Two lift links on a sewer crawler have to swing as one frame, and this piece ties them together and takes the push of the gas spring that helps them up. Their inner faces are 129 mm apart, and each link is 6 mm thick with a 5.5 mm hole; from the middle, the spring's eye, 6 mm wide with an 8.1 mm bore, sits 28 mm to the right and pushes with 100 N, and a plastic cable guide that clips onto an 8 mm rod sits 36 mm to the left. The eye must turn freely but not wander, in water and grit, on 150 crawlers a year.

The eye and the cable guide both ask for an 8 mm rod, so the question is whether that is strong enough. With 100 N at 36.5 mm from one end, the bar bends with 100 × 36.5 × 92.5/129 = 2.6 N m. Even at a clip groove of 7 mm diameter that is 78 MPa, well within 303.

I turn it from 303 bar to 7.96 mm, which slides into the eye. It is 129 mm long, so its flat ends meet the links' inner faces and set their distance. Each end has an M5 thread 11.5 mm deep, and a 16 mm screw through the link finds 10 mm of it.

Two grooves for E-clips stand on either side of the eye and leave it about 0.3 mm of room each way. The guide's side is plain, since it grips the rod itself.

CAD program (CadQuery, mm):

```python
"""Cross bar. z = 0 is its middle and z runs to the right; GAS_Y counts to the left."""

import cadquery as cq

PITCH = {1.6: 0.35, 2: 0.4, 2.5: 0.45, 3: 0.5, 4: 0.7, 5: 0.8, 6: 1, 8: 1.25, 12: 1.5, 16: 1.5}
CORE = {2: 1.6, 2.5: 2.05, 3: 2.5, 4: 3.3, 5: 4.2, 6: 5, 8: 6.8, 12: 10.5, 16: 14.5}
UPPER_IN = 64.5
PIN_D = 8
GAS_Y = -28
GAS_EYE = 6
SIDES = ("<Z", ">Z")  # left and right end, along z


def tap(body, side, d, deep):
    """Blind thread in the middle of an end face, with the tap drill two pitches deeper."""
    return body.faces(side).workplane(origin=(0, 0, 0)).cboreHole(CORE[d], d, deep, deep + 2 * PITCH[d])


CLIPS = (-GAS_Y - GAS_EYE / 2 - 1.2, -GAS_Y + GAS_EYE / 2 + 0.25)  # where the E-clips' grooves start, DIN 6799 size 7

r = PIN_D / 2 - 0.02
bar = cq.Workplane("XY").circle(r).extrude(UPPER_IN, both=True).faces("<Z or >Z").edges().chamfer(0.3)

for z in CLIPS:
    bar = bar.cut(cq.Workplane("XY", origin=(0, 0, z)).circle(r + 1).circle(3.5).extrude(0.95))

for side in SIDES:
    bar = tap(bar, side, 5, 11.5)

result = bar
```
